- Job: tie the two side walls of a small satellite together, between its ends, so that they neither spread nor close in.
- Datum: the satellite's long axis is z; z = 0 is the rib's mid-height.
- Walls: inner faces at y = ±48, but at ±46 where |x| exceeds 35. M3 countersunk screws come through them at x = ±32.5, z = 0, and reach 6 mm inside.
- Keep clear of the rails (|x| and |y| both above 41.5) and of wall lugs (|x| above 44 with |y| above 34.5).
- Cables pass at |x| above 46.5, and at |y| above 44 where |x| is below 25. Leave 70 x 70 mm open in the middle.
- Height available: 6 mm either side of z = 0.
- Load: 30 N pushing the walls apart or together at launch.
- Vacuum, -40 to +80 °C. One a year.

The rib has to reach both walls at four screws and stay away from them everywhere else. That makes a ring with four pads.

The ring's limbs are at least 5 mm wide and 7 mm high. Each pad takes 15 N, about 11 mm from the side limb's middle: 15 x 11 / 29 mm³ = 6 MPa, which is little for 6061-T6. The pads run out to y = ±48 and end at |x| = 34.8, just short of the walls' thicker margins. Between them the bar stands back to y = ±43, and the side bars stop at x = ±46, so the cables pass outside.

The corners are stepped, inside and out, to go round the rails and lugs; the gap to a lug is 0.2 mm. The M3 threads run through pad and bar, 10 mm, so the screw's 6 mm always finds full thread.

It is milled from plate, turned over and faced. Inner corners of R2.2 suit a 4 mm cutter. The wall threads are cut in a jig.

The part in build123d (millimetres):

```python
"""Rib. The ring that ties the walls together; its bars stand back to let the cables pass."""

from build123d import *

BODY = 100
HALF = BODY / 2
SKIN = 2
RIB_SCREW = 32.5
RIB_HEIGHT = 7
RIB_BARS, RIB_WINDOWS, RIB_PAD, RIB_R = [(92, 68.6), (82.4, 86)], [(82, 58), (72, 76)], (27.5, 34.8), 2.2


def both(x, y):
    """The four places mirrored about both axes."""
    return [(sx * x, sy * y) for sx in (-1, 1) for sy in (-1, 1)]


def entering(point, outward):
    """The place of a hole's mouth on a face with this outward normal."""
    return Plane(point, z_dir=outward).location


def turned(*outline):
    """A solid of revolution about z from (radius, height) points."""
    with BuildPart() as solid:
        with BuildSketch(Plane.XZ):
            Polygon(*outline, align=None)
        revolve(axis=Axis.Z)
    return solid.part


def through(d, depth, sink=0):
    """A plain or countersunk hole, down from z = 0."""
    mouth = [(d / 2, (d - sink) / 2), (sink / 2, 0)] if sink else [(d / 2, 0)]
    return turned((0, 0), (0, -depth), (d / 2, -depth), *mouth)


RIB_THREAD = HALF - SKIN - RIB_WINDOWS[1][1] / 2 + 0.5

with BuildPart() as rib:
    with BuildSketch() as plan:
        for size in RIB_BARS:
            Rectangle(*size)
        with GridLocations(sum(RIB_PAD), 0, 2, 1):
            Rectangle(RIB_PAD[1] - RIB_PAD[0], 2 * (HALF - SKIN))
        fillet([v for v in plan.vertices() if abs(v.X) < RIB_BARS[0][0] / 2 - 1 and abs(v.Y) < RIB_BARS[1][1] / 2 + 1
                and not (abs(v.X) > RIB_PAD[1] + 1 and abs(v.Y) > RIB_BARS[0][1] / 2 + 1)], RIB_R)
        with BuildSketch(mode=Mode.SUBTRACT) as window:
            for size in RIB_WINDOWS:
                Rectangle(*size)
            fillet(window.vertices(), RIB_R)
    extrude(amount=RIB_HEIGHT / 2, both=True)
    with Locations([entering((x, y, 0), (0, y, 0)) for x, y in both(RIB_SCREW, HALF - SKIN)]):
        add(through(3, RIB_THREAD), mode=Mode.SUBTRACT)

result = rib.part
```
